The underside of a half-height tape drive needs a closing cover that also holds the main circuit board at its height. Take the middle of the drive's lower rear edge as origin, in mm. The drive is 146.05 wide and 206 long; its side walls end at z = 0.6, and nothing may stand below z = 0, where it rests on a flat floor. The board is 1.6 thick with its underside at z = 3, and carries plugs and cables on that side. Six M2.5 threads in bosses above the board, at x = ±63 and y = 8, 140 and 191, clamp it. A key must reach a reel motor at (13, 154) from below. The cover carries only this clamping, and 30,000 are made a year.

Between the floor and the board there are 3 mm, and they must hold a skin, the screw heads and the cables. Separate spacers would mean six more loose parts, so the cover forms its own: 0.6 mm galvanised steel with six dimples pressed 2.4 mm up, whose tops meet the board at z = 3.

Each dimple has a flat of 6 mm and walls at 45 degrees, which a single press stroke can draw in thin sheet. From below, the 5 mm screw head sits inside it. The head is 2.1 mm high and ends 0.3 mm above the floor. Around the dimples 2.4 mm stay free for plugs and leads.

The blank is 143.85 × 205 mm, a little inside the drive's outline, so its edges never stand proud. An 8 mm hole lets the key through. Everything is pierced, formed and blanked in one progressive die.

The model, in OpenSCAD:

```openscad
// Bottom cover.

$fn = 96;

M25_CLEAR = 2.9;
DRIVE_W = 146.05;
DRIVE_L = 206;
SKIN_T = 0.6;
DIMPLE_D = 6;
DIMPLE_H = 2.4;
SUPPLY = [13, 154];
BOARD_SCREWS = [for (x = [-63, 63], y = [8, 140, 191]) [x, y]];
BOARD_Z = SKIN_T + DIMPLE_H;
eps = 0.01;

// Cones with walls at 45 degrees, standing on z, DIMPLE_D across at the top.
// They reach eps below z.
module dimples(z) {
    for (p = BOARD_SCREWS)
        translate([p[0], p[1], z - eps])
            cylinder(h = DIMPLE_H + eps, r1 = DIMPLE_D / 2 + DIMPLE_H + eps, r2 = DIMPLE_D / 2);
}

module skin() {
    translate([0, DRIVE_L / 2, 0])
        linear_extrude(SKIN_T)
            offset(r = 2) offset(delta = -2)
                square([DRIVE_W - 2.2, DRIVE_L - 1], center = true);
}

module cover() {
    difference() {
        union() {
            skin();
            dimples(SKIN_T);
        }
        dimples(0);
        for (p = BOARD_SCREWS)
            translate([p[0], p[1], -eps])
                cylinder(h = BOARD_Z + 2 * eps, d = M25_CLEAR);
        translate([SUPPLY[0], SUPPLY[1], -eps])
            cylinder(h = SKIN_T + 2 * eps, d = 8); // to rewind by hand
    }
}

cover();
```
